- Core of a twist pencil: it ties nose cone, barrel, guide tube and turning drive tube together. 100,000 a year.
- From its front end, z = 0:
  - Nose cone: tapped M4 × 0.5, base at z = 4.8. Ring and barrel bores of 4.1 mm follow.
  - Barrel socket: hexagon 5.1 mm across flats, corners 5.7, floor at z = 8.5, 2.5 mm deep.
  - Spring: 4.7 mm inside, pressing rearward from z = 11 to 15.
  - Drive tube: bore 4.7 mm, starts at z = 15. An inward bead, 4.1 mm across with a 0.3 mm flat and 45 degree flanks, is centred on z = 16.5, and is formed once the tube is on the collar. It turns here and carries thrust.
  - Guide tube: 3 mm outside, with a straight knurl, 3.1 mm over its crests, where it sits in the collar. Front end at z = 12.3, fixed.
- A lead carrier up to 1.87 mm across slides right through, and enters from the front. At assembly a 2 mm rod bush goes in the same way, ahead of it.
- Keep clear behind z = 18.
- Loads: 70 N either way between guide and drive tube; up to 45 N mm of twist from guide tube to barrel; 326 N mm of bending at the cone's base.

Hexagon bar of 5 mm across flats brings the key with it, so the collar is turned from free-cutting brass C360 with its corners taken down to 5.6 mm.

The M4 nose takes the cone. Its thread core is the weakest place in bending: 3.4 mm over a 2.1 mm bore gives 326 / 3.26 = 100 MPa. The bore clears the carrier by 0.23 mm and the rod bush by 0.1 mm, and its mouth is countersunk to 2.7 mm to lead the carrier in.

The 4.6 mm hub is the drive tube's bearing, with 0.1 mm of play. Its groove is 0.3 mm deep and set slightly forward, so the spring holds the bead against the rear flank. About 0.5 mm of wall remains under the groove.

The guide's knurl presses into a 2.97 mm seat, 5.5 mm deep, with a 2.8 mm relief beyond it. The press fit must hold 70 N either way and 45 N mm of twist, which needs a pull test and a twist test.

The model, in OpenSCAD:

```openscad
// Collar, with its front end on z = 0. Sizes that end in _AT are measured from the nose cone's tip, 11.5 mm ahead of that.

$fn = 96;

EDGE = 0.15;  // edge break
PLAY = 0.1;   // clearance of a running or slip fit
TIGHT_KNURLED = 0.03;
POINT = tan(31);  // rise of a 118 degree drill point
WAY_D = 2.1;
THREAD_D = 4;
COLLAR_AT = 11.5;
SHOULDER_AT = 20;
HEX_AF = 5;
HEX_D = 5.6;
HEX_L = 2.5;
MOUTH_D = 2.7;
HUB_D = 4.6;
HUB_END_AT = 29.3;
GROOVE_AT = 28;
GROOVE_W = 0.35;
// seat of the guide tube
SEAT_DRILL = 2.8;
SEAT_L = 5.5;
SEAT_RELIEF = 0.6;
BRAKE_AT = SHOULDER_AT + HEX_L;
GUIDE_D = 3;
LEAD_IN = 60;
BEAD_H = 0.3;
BEAD_W = 0.3;
EPS = 0.01;  // overlap of the cutters

shoulder = SHOULDER_AT - COLLAR_AT;
length = HUB_END_AT - COLLAR_AT;

module round_bar(d, z0, z1) {
    translate([0, 0, z0]) cylinder(d = d, h = z1 - z0);
}

// A solid turned about Z, from [diameter, z] points.
module turned(points) {
    rotate_extrude() polygon([for (p = points) [p[0] / 2, p[1]]]);
}

// A hole drilled from z1 down to z0, with its point.
module drilled(d, z0, z1) {
    turned([[0, z0 - POINT * d / 2], [d, z0], [d, z1], [0, z1]]);
}

// The [diameter, z] points of a ring groove with flanks of 45 degrees.
function bead(d, z, width = BEAD_W) = [
    [d, z - width / 2 - BEAD_H],
    [d - 2 * BEAD_H, z - width / 2],
    [d - 2 * BEAD_H, z + width / 2],
    [d, z + width / 2 + BEAD_H]
];

// The collar's hub from its root. The friction spring keeps the tube's bead on the groove's rear flank.
function hub_outline() = concat(
    [[HUB_D, BRAKE_AT - COLLAR_AT]],
    bead(HUB_D, GROOVE_AT - COLLAR_AT + (BEAD_W - GROOVE_W - PLAY) / 2, GROOVE_W),
    [[HUB_D, length - EDGE], [HUB_D - 2 * EDGE, length]]
);

module hexagon() {
    translate([0, 0, shoulder])
        linear_extrude(HEX_L)
            intersection() {
                circle(d = HEX_AF / cos(30), $fn = 6);
                circle(d = HEX_D);
            }
}

module mouth() {
    slope = tan(LEAD_IN / 2);
    translate([0, 0, -EPS])
        cylinder(d1 = MOUTH_D + 2 * EPS * slope, d2 = 0, h = MOUTH_D / 2 / slope + EPS);
}

module collar() {
    difference() {
        union() {
            turned(concat(
                [[0, 0], [THREAD_D - 4 * EDGE, 0], [THREAD_D, 2 * EDGE], [THREAD_D, shoulder + HEX_L]],
                hub_outline(),
                [[0, length]]
            ));
            hexagon();
        }
        round_bar(WAY_D, -EPS, length + EPS);
        mouth();
        drilled(SEAT_DRILL, length - SEAT_L - SEAT_RELIEF, length + EPS);
        round_bar(GUIDE_D - TIGHT_KNURLED, length - SEAT_L, length + EPS);
    }
}

collar();
```
